Two deep screw wells open on the back of a toy robot. Each mouth needs an orange trim ring that turns the hole into a detail.

Datum: centre of the seat's floor, z outward.
- The seat in the white ABS back is round, 6.7 mm across, with a flat floor.
- The well continues below the floor, 4.9 mm across. The screw head lies 30 mm or more down.
- The back's skin is about 2.2 mm above the floor on the axis. It slopes across the seat, from about 3 mm on one side to 0.6 mm on the other.
- The ring must look finished from the low side too, and sit centred.
- Only fingers touch it. Indoor use.
- 100,000 a year.

The visible rim has to centre the piece, because the well is a loose guide. I make the rim 6.6 mm across, which leaves 0.05 mm all round in the seat. It is 2.5 mm high, so it stands about 0.3 mm above the skin on the axis and most of its side shows where the skin falls away.

Below the rim a sleeve 4.5 mm across reaches 2 mm into the well. It keeps the ring upright and gives the cement a second surface. Its lower edge is chamfered to find the hole.

A 2.6 mm bore runs through, and the face is dished 4.2 mm wide. That gives the look of a ring and keeps the section at 2 mm or less, so the face shouldn't sink.

The material is orange ABS, injection moulded, which cements well to the ABS back and needs no paint. The mould parts at the rim's underside, where the seat hides the line.

The part in build123d (millimetres):

```python
"""Screw ring."""

from build123d import *

SCREW = 2.0
RING_D = 6.6


def head_room(screw):
    """The bore that takes a screw's head and the driver."""
    return round(1.9 * screw + 0.4, 1)


sleeve = head_room(SCREW) / 2 + 0.15
with BuildPart() as ring:
    with BuildSketch(Plane.XZ):
        Polygon((1.3, -2), (sleeve - 0.2, -2), (sleeve, -1.8), (sleeve, 0), (RING_D / 2, 0), (RING_D / 2 - 0.05, 2.2), (RING_D / 2 - 0.3, 2.5), (2.1, 2.5),
                (2, 1.2), (1.3, 0.9), align=None)
    revolve(axis=Axis.Z)

result = ring.part
```
